Close the backs of a toy robot's two thighs. The front half already exists as one piece. Sizes in mm: x from the middle, z above the floor, depth from the flat seam.

1. Each thigh's outline at the seam: x = 10.5 to 32 at the knee end, z = 93; 8 to 35.5 at z = 97.5; 6.8 to 36.8 at z = 105; 5.3 to 36 at z = 117; 3.2 to 35.5 at z = 134.
2. The front half has pilots for 2.6 mm screws at x = ±20.5, z = 102.3 and 121, and locating holes of 2.06 mm at x = ±20.5, z = 112.
3. A knee hinge plate, 9 wide and 3.5 thick, lies just in front of the seam on each lower screw. It must be trapped there.
4. The knee end must stay open for the hinge.
5. The legs together carry up to 9 N.
6. White, indoors, handled by children. No screw head may stand out. 100,000 a year.

One moulding covers both thighs. A bridge 32 mm wide, 7.5 mm high and 2.6 mm thick joins them at the top, so assembly handles a single piece.

Each side is a rounded ABS shell, 1.8 mm thick, that meets the front half's outline at the seam. It is deepest, 11 mm, near z = 105 and tapers to 4.5 mm at the top. The top is closed and the knee end open.

Four wells of 5.6 mm sink the screw heads. Each head bears on 1.8 mm of plastic right at the seam, so the lower two screws trap the hinge plates and do not bend the shell. A tube with 1.3 mm walls lines each well. Two 2 mm pegs line the halves up before the screws go in. Shell, wells and pegs all lie along one direction, so the mould needs no slides. At 9 N strength decides nothing here.

The part in CadQuery (millimetres):

```python
"""Thigh back. y runs toward the robot's back, and the flat seam lies at y = -3."""

import math
import cadquery as cq

THIN = 1.8
DRAFT, RIB_DRAFT = 1.0, 0.6
CLEAR = 2.8
WELL = 5.6
PEG, PEG_L, PEG_POST = 2, 2.4, 4.2  # moulded pegs that locate the halves of a shell or case
LEG_X, LEG_SEAM = 20.5, -3
THIGH_PEG = (LEG_X, 112)
THIGH_ROWS = [(93, 10.5, 32, -14.5, 4, 2.6), (97.5, 8, 35.5, -17, 6.5, 2.8), (105, 6.8, 36.8, -17.7, 8, 3), (117, 5.3, 36, -17, 6.5, 3),
              (134, 3.2, 35.5, -15.5, 1.5, 3)]
THIGH_SCREWS = [102.3, 121]


def post(at, d, h0, h1, draft=RIB_DRAFT):
    """A boss or hole, d across at h0; negative draft widens it toward h1."""
    height = abs(h1 - h0)
    far = d / 2 - height * math.tan(math.radians(draft))
    return cq.Workplane(obj=cq.Solid.makeCone(d / 2, far, height, cq.Vector(at[0], h0, at[1]), cq.Vector(0, h1 - h0, 0)))


def both(shape):
    return shape.mirror("YZ", union=True)


def running(lengths):
    """The running totals of the lengths, from 0."""
    totals = [0]
    for length in lengths:
        totals.append(totals[-1] + length)
    return totals


def span(knots, s):
    """The index of the span between knots that holds s."""
    return min(sum(knot <= s for knot in knots), len(knots) - 1) - 1


def eased(rows, steps, places):
    """Values on smooth curves that pass through the rows and never overshoot them."""
    rates = [[(v - u) / h for u, v in zip(a, b)] for a, b, h in zip(rows, rows[1:], steps)]
    slopes = [rates[0], *([2 * p * q / (p + q) if p * q > 0 else 0 for p, q in zip(a, b)] for a, b in zip(rates, rates[1:])), rates[-1]]
    knots, out = running(steps), []
    for s in places:
        k = span(knots, s)
        t, h = (s - knots[k]) / steps[k], steps[k]
        out.append([(1 + 2 * t) * (1 - t) ** 2 * a + t * (1 - t) ** 2 * h * p + t * t * (3 - 2 * t) * b + t * t * (t - 1) * h * q
                    for a, b, p, q in zip(rows[k], rows[k + 1], slopes[k], slopes[k + 1])])
    return out


def section(z, x0, x1, back, n, seam):
    """The back half of a limb's outline at height z: widest on its seam, with draft to the back; n is 2 for an ellipse, more for a fuller one."""
    x, half, deep = (x0 + x1) / 2, (x1 - x0) / 2, back - seam
    lean, turns = min(0.04 * abs(deep), 0.5 * half), [k * math.pi / 200 for k in range(201)]
    rise = [math.sin(t) ** (2 / n) if 0 < k < 200 else 0 for k, t in enumerate(turns)]
    fine = [cq.Vector(x + (half - lean * r) * math.copysign(abs(math.cos(t)) ** (2 / n), math.cos(t)), seam + deep * r, z) for t, r in zip(turns, rise)]
    run = running((b - a).Length for a, b in zip(fine, fine[1:]))
    marks = [(span(run, s), s) for s in (run[-1] * k / 12 for k in range(1, 12))]
    points = [fine[0], *(fine[i] + (fine[i + 1] - fine[i]) * ((s - run[i]) / (run[i + 1] - run[i])) for i, s in marks), fine[-1]]
    ways = [cq.Vector(-lean, way * deep, 0).normalized() * (run[-1] / 12) for way in (1, -1)]
    arch = cq.Edge.makeSpline(points, tangents=ways, parameters=list(range(13)), scale=False)
    return cq.Wire.assembleEdges([arch, cq.Edge.makeLine(points[-1], points[0])])


def limb(depth=0.0, ends=(0, 0)):
    """The back half of the thigh, from that depth under its skin; ends shortens it below and above."""
    rows = [[z, x0 + depth, x1 - depth, front + depth, back - depth, n] for z, x0, x1, front, back, n in THIGH_ROWS]
    rows[0][0] += ends[0]
    rows[-1][0] -= ends[1]
    steps = [math.hypot(b[0] - a[0], max(abs(v - u) for u, v in zip(a[1:5], b[1:5]))) for a, b in zip(rows, rows[1:])]
    count, past = 14, LEG_SEAM - min(depth, 0.5)
    wires = [section(z, x0, x1, back, n, past)
             for z, x0, x1, _, back, n in eased(rows, steps, [sum(steps) * k / (count - 1) for k in range(count)])]
    for k, way in ((0, 1), (-1, -1)):  # the ends have draft too
        z = rows[k][0]
        wires[k] = wires[k].rotate(cq.Vector(0, LEG_SEAM, z), cq.Vector(1, LEG_SEAM, z), way * DRAFT)
    return cq.Workplane(obj=cq.Solid.makeLoft(wires))


bridge = (
    cq.Workplane("ZX", origin=(0, LEG_SEAM, 134.25))
    .placeSketch(cq.Sketch().rect(7.5, 32).vertices().fillet(1))
    .extrude(2.6, taper=DRAFT)
)
thigh = both(limb()).union(bridge).cut(both(limb(THIN, (-1, THIN))))

# the sunk seats of the screws' heads, and the tubes round them
room = limb(THIN / 2)
for z in THIGH_SCREWS:
    tube = post((LEG_X, z), WELL + 2 * 1.3, LEG_SEAM, 15, -RIB_DRAFT).intersect(room)
    thigh = thigh.union(both(tube))
for z in THIGH_SCREWS:
    thigh = thigh.cut(both(post((LEG_X, z), WELL, LEG_SEAM + THIN, 15, -RIB_DRAFT)))

screws = [(side * LEG_X, z) for z in THIGH_SCREWS for side in (1, -1)]
thigh = thigh.cut(cq.Workplane("XZ", origin=(0, 5, 0)).pushPoints(screws).circle(CLEAR / 2).extrude(10))
thigh = thigh.cut(cq.Workplane().box(80, 3, 50).translate((0, LEG_SEAM - 1.5, 115)))

# locating pegs with a lead-in, on their posts
peg = (
    cq.Workplane("XZ", origin=(THIGH_PEG[0], LEG_SEAM + 0.5, THIGH_PEG[1]))
    .circle(PEG / 2)
    .extrude(PEG_L - 0.6 + 0.5)
    .union(post(THIGH_PEG, PEG, LEG_SEAM - (PEG_L - 0.6), LEG_SEAM - PEG_L, 30))
)
thigh = thigh.union(both(post(THIGH_PEG, PEG_POST, LEG_SEAM, 6.3, -RIB_DRAFT))).union(both(peg))

result = thigh
```
